This housing ends a drone's arm: lift motor on top, speed controller inside. Datum is where the rotor axis (Z, up) crosses the arm's axis (X, outward).

- Arm: carbon tube, 28 mm outside, ending at x = -61. It has a 3.05 mm hole at x = -70, on the +Y side, 45 degrees below level. Two 3.4 mm leads and one 2.4 mm lead come out of it.
- Motor: foot face at z = 7, spigot 23 mm wide and 2 deep, four M3 threads on a 30 mm circle at 45 degrees. Its round-ended 21 by 8 mm plug must pass down at x = 23.5. A silicone grommet round the leads then closes that opening against rain.
- Controller: 66 mm round board, top at z = 2, four holes on radius 30 at 45 degrees. Its transistors stand 1 mm high and shed heat through 2.5 mm soft pads, to be squeezed by a fifth. Parts hang down to z = -9.2.
- A lamp lens 11.6 mm wide faces outward, top at z = -2.7. A cover closes the bottom. Its four posts press the board up, and an M2.5 screw goes through each post and the board into the housing.

Thrust 46 N, motor torque 1.25 N m. Rain, up to 60 °C. 1,200 a year.

One piece has to grip the tube, carry the motor and cool the controller, so I mill it from 6061-T6 plate, which conducts heat well.

The body is 72 mm across, with a 69 mm bay and so a 1.5 mm wall. The board bears up against four bosses at z = 2. The deck's underside at z = 5 leaves 2 mm over the transistors, which squeezes the pads by a fifth. The deck is 2 mm thick and has a 22 by 9 mm slot for the motor's plug.

The tube enters a 28.05 mm bore, 26 long. Thrust bends the clamp's middle with 46 x 74 = 3.4 N m. A 1.5 mm slit underneath, closed by two M3 screws through a lug, grips the tube without a separate cap. An M3 screw in the tube's hole sets the motor upright and keeps the pod on if the clamp slackens.

Between clamp and bay, a slot of 26 by 10 mm takes the leads through the neck. The bore is cut before the slit, while the clamp is still stiff.

The part in CadQuery (millimetres):

```python
"""Motor pod."""

import math
import cadquery as cq

CLEAR = {2.2: 2.4, 2.5: 2.9, 3: 3.4, 4: 4.5}  # clearance holes, ISO 273
POD_D, POD_Z, NECK_Z, NECK_BLEND = 72, (-13, 7), -7, 25
CLAMP_W, CLAMP_END, CLAMP_FACET, CLAMP_BORE, CLAMP_FLOOR = 32, -87, 9, 28.05, -61
RAMP_X, RAMP_R, KEEL_X, KEEL_R = (-58, -46), 7, (-68, -47), (20, 8)
LUG_W, LUG_Z, SLIT_W, SLIT_Z, CLAMP_SCREW_X, CLAMP_SCREW_Z = 16, -21.5, 1.5, -12.5, (-82.5, -75), -18.2
BAY_D, LEDGE_Z, DECK_Z, POD_BOSS, POD_BOSS_ROOT = 69, 2, 5, 7, 4.5
WAY, WAY_Z, WAY_END, WAY_MOUTH, WAY_MOUTH_X = (26, 10), -0.5, -30, 23, -56  # the leads' way through the neck
INDEX_X = -70
FACET_R = (CLAMP_W - CLAMP_FACET) / math.sqrt(2)
COVER_SCREW_R = 30
LENS_W = 12
LENS_TOP = -2.5
PHASE_R = 23.5
PHASE_SLOT = (22, 9)
CARRIER_PILOT_D = 23
MOTOR_PCD = 30


def pod_plan():
    height = CLAMP_W / 2 - LUG_Z
    base = cq.Workplane("XY", origin=(0, 0, LUG_Z))
    clamp = base.center(CLAMP_END / 2, 0).rect(-CLAMP_END, CLAMP_W).extrude(height)
    plan = base.circle(POD_D / 2).extrude(height).union(clamp)
    return plan.edges("|Z").edges(">>X[1]").fillet(NECK_BLEND)


def pod_side():
    """The clamp and neck from the side."""
    corners = [((KEEL_X[0], LUG_Z), KEEL_R[0]), ((KEEL_X[1], NECK_Z), KEEL_R[1]), ((0, NECK_Z), 0), ((0, POD_Z[1]), 0),
               ((RAMP_X[1], POD_Z[1]), RAMP_R), ((RAMP_X[0], CLAMP_W / 2), RAMP_R), ((CLAMP_END, CLAMP_W / 2), 0), ((CLAMP_END, LUG_Z), 0)]
    side = (
        cq.Workplane("XZ", origin=(0, POD_D, 0))
        .polyline([point for point, _ in corners])
        .close()
        .extrude(2 * POD_D)
    )
    for (x, z), radius in corners:
        if radius:
            side = side.edges("|Y").edges(cq.selectors.NearestToPointSelector((x, 0, z))).fillet(radius)
    return side


def polar(radius, angle):
    return cq.Vector(radius * math.cos(math.radians(angle)), radius * math.sin(math.radians(angle)), 0)


def pod_room():
    """The room over the speed controller, which bears up against four bosses."""
    root_r = BAY_D / 2 - POD_BOSS_ROOT  # where the centres of the root fillets lie
    reach = POD_BOSS / 2 + POD_BOSS_ROOT
    turn = math.degrees(math.acos((root_r**2 + COVER_SCREW_R**2 - reach**2) / (2 * root_r * COVER_SCREW_R)))
    start = polar(BAY_D / 2, turn - 45)
    room = cq.Workplane("XY", origin=(0, 0, LEDGE_Z)).moveTo(start.x, start.y)
    for angle in (45, 135, 225, 315):
        boss = polar(COVER_SCREW_R, angle)
        near, far = [boss + (polar(root_r, angle + a) - boss) * (POD_BOSS / 2 / reach) for a in (-turn, turn)]
        room = (
            room.threePointArc(polar(BAY_D / 2, angle - 45), polar(BAY_D / 2, angle - turn))
            .tangentArcPoint(near, relative=False)
            .tangentArcPoint(far, relative=False)
            .tangentArcPoint(polar(BAY_D / 2, angle + turn), relative=False)
        )
    return room.close().extrude(DECK_Z - LEDGE_Z)


def index_seat():
    """Where the index screw's head lies on the clamp's lower facet."""
    axis = cq.Plane(origin=(INDEX_X, 0, 0), xDir=(1, 0, 0), normal=(0, 1, -1))
    return cq.Workplane(axis).workplane(offset=FACET_R)


half, keel = CLAMP_W / 2, (CLAMP_W - LUG_W) / 2
pod = pod_plan().intersect(pod_side())

# facets along the clamp, and the sides of its lug
facets = (
    cq.Workplane("YZ", origin=(CLAMP_END, 0, 0))
    .polyline([(half, half - CLAMP_FACET), (half, half), (half - CLAMP_FACET, half)]).close()
    .polyline([(half, NECK_Z), (half - keel, NECK_Z - keel), (half - keel, LUG_Z), (half, LUG_Z)]).close()
    .extrude(-CLAMP_END - POD_D / 2)
)
pod = pod.cut(facets).cut(facets.mirror("XZ"))

floor = cq.Workplane("XY", origin=(0, 0, POD_Z[0]))
pod = pod.union(floor.circle(POD_D / 2).extrude(POD_Z[1] - POD_Z[0]))
pod = pod.cut(floor.circle(BAY_D / 2).extrude(LEDGE_Z - POD_Z[0]))  # the speed controller's bay
pod = pod.cut(floor.center(POD_D / 2, 0).rect(10, LENS_W).extrude(LENS_TOP - POD_Z[0]))
pod = pod.cut(pod_room())

# holes through the deck
pod = pod.cut(
    cq.Workplane("XY")
    .circle(CARRIER_PILOT_D / 2)
    .polarArray(MOTOR_PCD / 2, 45, 360, 4).circle(CLEAR[3] / 2)
    .polarArray(COVER_SCREW_R, 45, 360, 4).circle(2.5 / 2)
    .pushPoints([(PHASE_R, 0)]).slot2D(*PHASE_SLOT, 90)
    .extrude(POD_Z[1])
)

bore = (
    cq.Workplane("XY")
    .polyline([
        (CLAMP_END, 0),
        (CLAMP_END, CLAMP_BORE / 2 + 0.5),
        (CLAMP_END + 0.5, CLAMP_BORE / 2),
        (CLAMP_FLOOR, CLAMP_BORE / 2),
        (CLAMP_FLOOR, WAY_MOUTH / 2),
        (WAY_MOUTH_X, WAY_MOUTH / 2),
        (WAY_MOUTH_X, 0),
    ])
    .close()
    .revolve(360, (0, 0, 0), (1, 0, 0))
)
pod = pod.cut(bore)
pod = pod.cut(cq.Workplane("YZ", origin=(CLAMP_FLOOR, 0, WAY_Z)).slot2D(*WAY).extrude(WAY_END - CLAMP_FLOOR))
pod = pod.cut(index_seat().circle(3 / 2).extrude(-4))
pod = pod.cut(
    cq.Workplane("XY", origin=(CLAMP_END, 0, SLIT_Z - half))
    .box(KEEL_X[1] - CLAMP_END, SLIT_W, half, centered=(False, True, False))
)

screws = cq.Workplane("XZ").pushPoints([(x, CLAMP_SCREW_Z) for x in CLAMP_SCREW_X])
pod = pod.cut(screws.circle(3 / 2).extrude(LUG_W))
pod = pod.cut(screws.circle(CLEAR[3] / 2).extrude(-LUG_W))

result = pod
```
